This is the fixed half-axle of an AGV wheel with its gearbox inside; stations count from the wheel's middle toward the fork. The fork's cheek holds it at 44 mm with eight M8 screws on a 100 mm circle; outside, a bearing of 110 mm bore sits from 9.5 to 25.5 mm and a 115 mm lip seal runs up to 37.5; inside are a 38.5 mm sun gear that reaches 8.5 mm to each side of the middle, a 42 × 7 bearing from 10.5 with a 1.5 mm snap ring behind it, a 60 mm carrier from 22, and an 83 mm ring gear from 30 mm on. Three planets of 47.3 mm, 18 mm wide with their washers and play, turn about the middle on 10 mm pins at 39.4 mm radius, and the other half-axle joins at −9 mm. The wheel's 7,850 N acts at the middle, half of it arriving across that joint; 500 a year.

The two half-axles have to meet between the planets, so that is where the shape starts. Windows of 51 mm leave 1.9 mm round each planet and three solid posts between them. Each post has a press hole for a 10 mm dowel at 32 mm radius and two M6 threads. The dowels take the shear, 3,925/(3 × 78.5) = 17 MPa, and the screws only clamp.

I turn it from a C45 slug and mill the windows. The seal's track is induction hardened, and ground in one holding with the seats. The wheel bearing's inner ring stands still under a steady load, so its seat is 109.98 mm and lets it slide.

Inside, the bores step up toward the cheek, so bearing, carrier and ring gear all go in from that end. The wheel load puts 345 N m on the cheek joint, or 1.7 kN on the worst M8, whose threads are 17.5 mm deep.

The model, in CadQuery:

```python
"""Hub housing."""

from math import cos, radians, sin, tan
import cadquery as cq

EDGE = 0.5  # chamfer of turned edges
GRIP = 0.03  # comes off a hole that holds a dowel
SLIDE = 0.02  # play of a ground or reamed fit that slides
PITCH = {2: 0.4, 3: 0.5, 4: 0.7, 5: 0.8, 6: 1, 8: 1.25}  # ISO coarse threads
DRILL_POINT = 140
CHEEK_SEAT = 44
CHEEK_BORE = 83
CHEEK_SCREW_R = 50
CHEEK_SCREWS = [22.5 + 45 * k for k in range(8)]
SUN_2 = (1.75, 20, 0, 0.07)
PLANET_2 = (1.75, 25, 0, 0.07)
ORBIT_2 = SUN_2[0] * (SUN_2[1] + PLANET_2[1]) / 2
PLANETS_AT = (45, 165, 285)
WHEEL_BEARING = (110, 140, 16)
CARRIER_BEARING = (30, 42, 7)
WHEEL_SEAL = (115, 140, 12)
NEEDLES_2 = (10, 14, 15)
CLIP_42 = (43.2, -2.3, 1.5)
CLIP_PLAY = 0.1
WEB_HALF = 9.5
POST_HALF = 9
SHOULDER_X = WEB_HALF + WHEEL_BEARING[2]
CARRIER_BEARING_X = 10.5
STAGE_1 = (30, 41)
AXLE_SEAT = WHEEL_BEARING[0] - SLIDE
HOUSING_OUTSIDE = [(107, -POST_HALF), (AXLE_SEAT, WEB_HALF), (WHEEL_SEAL[0], SHOULDER_X, 1), CHEEK_SEAT]
HOUSING_INSIDE = [(39.5, -POST_HALF), (CARRIER_BEARING[1], CARRIER_BEARING_X), (64, 21.5), (78, 27.5), (CHEEK_BORE, STAGE_1[0]), CHEEK_SEAT]
WINDOW_W = 51
PIN_DEPTH = 11
HOUSING_TAP = 17.5
POSTS_AT = [a + 60 for a in PLANETS_AT]
POST_SCREW_R = 42
POST_SCREWS = [a + side for a in POSTS_AT for side in (-15, 15)]
POST_TAP = 13
POST_DOWEL_R, POST_DOWEL = 32, (10, 24)  # three dowels carry the wheel's load across the joint in the axle


def polar(r, angle):
    return r * cos(radians(angle)), r * sin(radians(angle))


def circle_of(r, angles, z=0):
    return [cq.Location((*polar(r, a), z)) for a in angles]


def from_below(r, angles, z):
    """Places on a circle, for holes that run upward."""
    return [p * cq.Location((0, 0, 0), (1, 0, 0), 180) for p in circle_of(r, angles, z)]


def contour(steps, inside=False):
    """(radius, z) along a stepped cylinder: (diameter, start[, chamfer]) for each step, then the end. Outer corners are chamfered."""
    rows, way, points = steps[:-1], -1 if inside else 1, []
    for k, (d, start, *edge) in enumerate(rows):
        end, ends = rows[k + 1][1] if k + 1 < len(rows) else steps[-1], []
        for other, z, along in ((k - 1, start, 1), (k + 1, end, -1)):
            drop = way * (d - rows[other][0]) / 2 if 0 <= other < len(rows) else 10
            size = min(edge[0] if edge else EDGE, 0.6 * drop)
            ends += [(d / 2 - way * size, z), (d / 2, z + along * size)][::along] if size > 0 else [(d / 2, z)]
        points += ends
    return points


def clip_groove(clip, start, way=1):
    """(diameter, from, to) of a circlip's groove that begins at a bearing's face."""
    return (clip[0], *sorted((start, start + way * (clip[2] + CLIP_PLAY))))


HOUSING_GROOVE = clip_groove(CLIP_42, CARRIER_BEARING_X + CARRIER_BEARING[2])


def disc(d, start, end):
    return cq.Workplane("XY", origin=(0, 0, start)).circle(d / 2).extrude(end - start)


def drilled(d, depth):
    """A blind hole down from z = 0, with the drill's point."""
    return (
        cq.Workplane("XZ")
        .polyline([(0, 0), (0, -depth - d / 2 / tan(radians(DRILL_POINT / 2))), (d / 2, -depth), (d / 2, 0)])
        .close()
        .revolve(360, (0, 0, 0), (0, 1, 0))
    )


def tapped(d, depth):
    """A tapped hole down from z = 0; the drill goes two and a half pitches deeper."""
    return drilled(tap_drill(d), depth + 2.5 * PITCH[d]).union(disc(d, -depth, 0))


def tap_drill(d):
    return round(d - PITCH[d] + 0.01, 1)


def windows(orbit, width, z):
    """Room for three planets, open to the outside."""
    return (
        cq.Workplane("XY", origin=(0, 0, z))
        .polarArray(orbit + width / 2, PLANETS_AT[0], 360, len(PLANETS_AT))
        .slot2D(2 * width, width)
    )


def holes(hole, places):
    """The same hole at each of the places."""
    return cq.Workplane("XY").pushPoints(places).eachpoint(lambda loc: hole.val().moved(loc))


result = (
    cq.Workplane("XZ")
    .polyline(contour(HOUSING_OUTSIDE) + contour(HOUSING_INSIDE, True)[::-1])
    .close()
    .revolve(360, (0, 0, 0), (0, 1, 0))
    .cut(disc(*HOUSING_GROOVE))
    .cut(windows(ORBIT_2, WINDOW_W, POST_HALF).extrude(-2 * POST_HALF))
    .cut(holes(drilled(NEEDLES_2[0] - GRIP, PIN_DEPTH), from_below(ORBIT_2, PLANETS_AT, POST_HALF)))
    .cut(holes(drilled(POST_DOWEL[0] - GRIP, POST_DOWEL[1] / 2), from_below(POST_DOWEL_R, POSTS_AT, -POST_HALF)))
    .cut(holes(tapped(6, POST_TAP), from_below(POST_SCREW_R, POST_SCREWS, -POST_HALF)))
    .cut(holes(tapped(8, HOUSING_TAP), circle_of(CHEEK_SCREW_R, CHEEK_SCREWS, CHEEK_SEAT)))
)
```
